The digging arm of a small underwater crawler hangs on an upright pin. This link keeps it pointing straight ahead.

- Datum: the fixed pin beside the arm's post. The second pin, on the arm's bracket, is 145 mm forward and 67 mm outboard of it.
- Both pins are upright, 24.92 mm in diameter, and held in forks with a 26 mm gap.
- The post's face is 40 mm inboard of the fixed pin.
- Load: 21 kN, push or pull, from 1 kN sideways at the bucket with the arm stretched right out. The bucket's edge is then 2.22 m ahead of the upright pin, and the stay's line passes 106 mm from that pin.
- Movement between the pins shows up to 21 times larger at the bucket.
- It must come out with hand tools. Silt and fresh water.
- Make 20 a year.

Play matters more here than strength, because each 0.1 mm at a pin is up to about 2 mm at the bucket. So the two 25 mm holes are drilled and reamed, not left as the laser cuts them, at 159.7 mm centres.

The body is a straight bar of S355, laser-cut from 25 mm plate. That nearly fills the 26 mm forks, so the pins are loaded in shear close to the fork plates and hardly bent, and the stay can't tilt.

It is 54 mm wide with round ends. Beside a hole (54 - 25) x 25 = 725 mm² remain, and 21 kN gives 29 MPa. The 27 mm end radius leaves 13 mm to the post's face. At 160 mm long and 25 thick, buckling is no concern.

The model, in build123d:

```python
"""Swing stay. Locks the bracket straight ahead

The origin is the bracket pin's hole, on the underside; x runs to the fixed pin beside the post.
The pins' and the post's places below are measured forward and to the left from the crawler's own origin.
"""

import math
from build123d import *

POST = (80, 8, 12)
PIN = 25
ARM_Y = -175
POST_X = 20
KING_REACH = 40
STAY_PIN = (165, -322)
STAY_T = 25


def rel(point, origin):
    return (point[0] - origin[0], point[1] - origin[1])


def holes(d, spots, origin=(0, 0)):
    """Round holes in the sketch that is being drawn."""
    with Locations(*[rel(spot, origin) for spot in spots]):
        Circle(d / 2, mode=Mode.SUBTRACT)


STAY_ANCHOR = (POST_X, ARM_Y - POST[0] / 2 - KING_REACH)

length = math.dist(STAY_PIN, STAY_ANCHOR)
with BuildPart() as stay:
    with BuildSketch():
        with Locations((length / 2, 0)):
            SlotCenterToCenter(length, 54)
        holes(PIN, [(0, 0), (length, 0)])
    extrude(amount=STAY_T)

result = stay.part
```
